Beyond the end of a saw's table, a sheet-metal tunnel covers the space into which the saw runs out. This part closes the tunnel's outer end against dust and hands.

Positions are from the tunnel's lower left outside corner, seen from the saw, across and up.

- The tunnel is 2 mm steel, 980 mm wide and 1,060 mm high outside, open at the floor. The part is fixed to it permanently.
- A fixed suction pipe, 140 mm outside, comes through at (558, 92). The whole tunnel is slid on and off along this pipe.
- A second pipe stub, 140 mm outside and 136 mm inside, is to be welded on at (570, 700) and draws air from the tunnel.
- Loads are light suction and the knocks of a workshop.
- People handle the cover when they service the saw.
- Volume: 60 a year.

A flat sheet does this job. I use 2 mm DC01, the tunnel's own thickness, so the two weld together without burning through the thinner one.

The sheet is 980 × 1,060 mm, the tunnel's full outside size. It lies over the end edges instead of fitting between the walls, so a bent tunnel that is slightly out of size still closes.

The lower hole is 144 mm and gives the fixed pipe 2 mm all round. It can stay a closed circle because the cover comes off along the pipe, and 20 mm of sheet remains beneath it. The upper hole is 136 mm, equal to the stub's bore: the stub's wall then stands on solid sheet for its weld, and air meets no step.

One laser program cuts the outline and both holes. The outer edges are broken before painting, since hands hold them.

CAD program (build123d, mm):

```python
"""End cover panel.

x runs across to the right, seen from the saw, y away from the saw and z up.
The tunnel's lower left outside corner is at x = -540, z = 0, and its outer end at y = 5020.
"""

from build123d import *

X = Vector(1, 0, 0)
Y = Vector(0, 1, 0)
CUT = Mode.SUBTRACT
SHEET = 2  # covers
DUST_PORT, DUST_PORT_AT, HOOD_PORT_AT = 140, (18, 92), (30, 700)
END_COVER_X, END_COVER_Y, END_COVER_TOP = (-540, 440), (3980, 5020), 1060


def middle(span):
    return (span[0] + span[1]) / 2


def about(centre, size):
    return centre - size / 2, centre + size / 2


def across(way, at):
    """The plane square to X, Y or Z at that coordinate; a sketch on it has the other two, in the order x, y, z."""
    return Plane.YZ.offset(at) if way == X else Plane.XZ.offset(-at) if way == Y else Plane.XY.offset(at)


def rounds(d, way, span, centres=((0, 0),), mode=Mode.ADD):
    """Cylinders along X, Y or Z."""
    with BuildSketch(across(way, span[0])) as sketch:
        with Locations(*centres):
            Circle(d / 2)
    extrude(sketch.sketch, span[1] - span[0], dir=way, mode=mode)


def holes(d, way, span, centres=((0, 0),)):
    rounds(d, way, span, centres, CUT)


def plate(way, span, us, vs, corner=3, mode=Mode.ADD):
    """A rectangle with round corners, its thickness along way."""
    with BuildSketch(across(way, span[0])) as sketch:
        with Locations((middle(us), middle(vs))):
            RectangleRounded(us[1] - us[0], vs[1] - vs[0], corner)
    extrude(sketch.sketch, span[1] - span[0], dir=way, mode=mode)


with BuildPart() as p:
    plate(Y, (END_COVER_Y[1], END_COVER_Y[1] + SHEET), END_COVER_X, (0, END_COVER_TOP))
    holes(DUST_PORT + 4, Y, about(END_COVER_Y[1], 10), [DUST_PORT_AT])
    holes(DUST_PORT - 2 * SHEET, Y, about(END_COVER_Y[1], 10), [HOOD_PORT_AT])

result = p.part
```
